- Right wall of a welded, box-shaped vacuum vessel.
- Sizes are from its lower front corner. The front and back walls stand 656 apart and the wall fits between them. It is 696 high, up to a rim that lies on its upper edge. The vessel's floor meets its inner face at the bottom.
- Four steel bars, 20 wide and standing out 25, run front to back across the outside at heights of 106, 266, 426 and 586. They are welded on.
- A vacuum socket, 30 across with a spigot of 21.8 x 6, sits outside at 114 back and 148 up.
- The opposite wall is 714 away. A lining 703 wide over its screw heads is lowered between them, so nothing may stand inside.
- Full vacuum inside: 0.1 MPa over the whole wall, at 1.5 times under yield.
- Fan air cools the outside. 60 a year.

Atmospheric pressure puts 0.1 x 656 x 696 = 46 kN on this wall. Plain, 6.35 plate would reach at least 0.308 x 0.1 x 656² / 6.35² = 329 MPa at its edges. S355 allows 237 at 1.5 under yield, so the wall depends on its bars.

Between bars 160 apart the plate sees only 0.5 x 0.1 x 160² / 6.35² = 32 MPa. It also works as the bars' inner flange. Bar and plate together have a section of 4.86 cm³. Each bar carries 16 N/mm over 656, or 861 N m with free ends, which makes 177 MPa and leaves a factor of 1.9.

The plate is a laser-cut rectangle of 656 x 696. Its one hole, 22 across, locates the socket's spigot before welding. The spigot, 6 long, ends inside the plate's thickness, so the lining's 5.5 of clearance stays free. The hole lies between the two lowest bars, with 17 from the socket to the nearer one.

The part in build123d (millimetres):

```python
"""Right plate. Its origin is the middle of its inner face, with x rearward, y up and z outward.

Places named Y and Z count from the front of the furnace's frame and from the floor it stands on.
"""

from build123d import *

WALL = 6.35
MID_Z = 554
VESSEL_D = 656
VESSEL_H = 696
VESSEL_FOOT = (35, 50, 40)
VESSEL_Y, VESSEL_Z = 3, MID_Z + VESSEL_FOOT[2]  # front face, underside
VESSEL_BACK = VESSEL_Y + VESSEL_D + 2 * WALL
VESSEL_MID_Y, VESSEL_MID_Z = (VESSEL_Y + VESSEL_BACK) / 2, VESSEL_Z + VESSEL_H / 2
SOCKET = (30, 24, 22, 16, 19)
VACUUM_Y = 123
VACUUM_Z = 742
UPWARD = (Align.CENTER, Align.CENTER, Align.MIN)


def block(w, h, t):
    with BuildPart() as bar:
        Box(w, h, t, align=UPWARD)
    return bar.part


def make_left_plate():
    return block(VESSEL_D, VESSEL_H, WALL)


with BuildPart() as plate:
    add(make_left_plate())
    with Locations((VACUUM_Y - VESSEL_MID_Y, VACUUM_Z - VESSEL_MID_Z)):
        Hole(SOCKET[2] / 2)

result = plate.part
```
